Mast rollers of a pallet stacker, 45 mm bore and 25 mm wide, run on short axles that stand out from steel plates; design the axle. The roller's middle is 46 mm from the plate and brings up to 17.4 kN across the axle. Inside the axle a sliding carrier, 34 mm in diameter and 32 mm long, holds a small side roller, with its outer end 64 mm from the plate; an M10 set screw, turned from behind the plate, sets its position, and a 4 mm dowel, 12 mm off centre, keeps it square. The plates offer a 24 mm locating hole, in some places only 4 mm deep with an 11 mm hole on through the plate, and the yearly number is 1,200.

The axle is round, hollow and welded to its plate, so it is turned from S355 bar, which welds well. The body is 52 mm in diameter. At the plate the bending stress is 17,400 × 46 / 13,800 mm³ = 58 MPa.

A shoulder at 33.5 mm places the roller. Its journal is turned 0.01 mm over 45 mm for a light press fit, and a groove on the roller's outer side takes a circlip. A 34 mm bore from the outer end, 34 mm deep, houses the carrier with 2 mm for adjustment. In its floor are the 4 mm dowel hole and 20 mm of M10 thread. Behind the thread the hole opens to 11 mm, so the screw and its key come through from the plate. A spigot of 23.8 × 3.5 mm centres the stub for welding, short enough for the 4 mm seats.

The model, in FreeCAD:

```python
"""Roller stub."""

import FreeCAD as App
import Part
from FreeCAD import Vector

CLEAR = {3: 3.4, 4: 4.5, 6: 6.6, 8: 9, 10: 11, 12: 13.5}  # ISO 273 medium
LEAD = 0.5  # lead-in chamfer of shafts and bores
JOURNAL = 0.01
ROLLER = (45, 58, 89.6, 25)  # bore, inner ring, outside, width
STUB_L = 64
STUB_D = 52
STUB_SHOULDER = 33.5
STUB_SPIGOT = 24
SPIGOT_L = 3.5
CARRIER_D = 34
CARRIER_L = 32
CARRIER_GAP = 2
CARRIER_SEAT = STUB_L - CARRIER_L - CARRIER_GAP
ADJUSTER = 10
ADJUSTER_THREAD = 20
CARRIER_PIN, CARRIER_PIN_AT, CARRIER_PIN_L = 4, [(0, 12)], 16  # keeps the side roller square to its track


def bores(d, span, places=((0, 0),)):
    """Cylinders along Z over span, to be cut from the part."""
    return [Part.makeCylinder(d / 2, abs(span[1] - span[0]), Vector(x, y, min(span))) for x, y in places]


def turned(*corners):
    """Revolves (diameter, z) corners about Z."""
    points = [Vector(d / 2, 0, z) for d, z in corners]
    half = Part.Face(Part.makePolygon(points + points[:1]))
    return half.revolve(Vector(0, 0, 0), Vector(0, 0, 1), 360)


def clip_groove(d, z, way=1):
    """Corners of a DIN 471 groove on a shaft of d, starting at the held part's face at z; it opens that way."""
    groove, width = {16: (15.2, 1.1), 25: (23.9, 1.3), 35: (33, 1.6), 45: (42.5, 1.85)}[round(d)]
    a, b = sorted((z, z + way * width))
    return [(d, a), (groove, a), (groove, b), (d, b)]


def stub_journal():
    """Corners of a roller stub from its shoulder to the floor of the side roller's seat."""
    d, width = ROLLER[0] + JOURNAL, ROLLER[3]
    return [(STUB_D, STUB_SHOULDER), (d, STUB_SHOULDER), *clip_groove(d, STUB_SHOULDER + width), (d, STUB_L - LEAD), (d - 2 * LEAD, STUB_L),
            (CARRIER_D + 2 * LEAD, STUB_L), (CARRIER_D, STUB_L - LEAD), (CARRIER_D, CARRIER_SEAT), (0, CARRIER_SEAT)]


def adjuster_holes():
    """The adjuster's thread, the way to it from behind and the carrier pin's hole, to be cut from the stub."""
    return [
        *bores(CLEAR[ADJUSTER], (-STUB_L, CARRIER_SEAT - ADJUSTER_THREAD)),
        *bores(ADJUSTER, (0, CARRIER_SEAT)),
        *bores(CARRIER_PIN, (CARRIER_SEAT - CARRIER_PIN_L / 2, CARRIER_SEAT), CARRIER_PIN_AT),
    ]


def roller_stub_blank():
    d = STUB_SPIGOT - 0.2
    return turned((0, -SPIGOT_L), (d - 2, -SPIGOT_L), (d, 1 - SPIGOT_L), (d, 0), (STUB_D, 0), *stub_journal())


stub = roller_stub_blank()
for hole in adjuster_holes():
    stub = stub.cut(hole)

result = stub.removeSplitter()
Part.show(result)
```
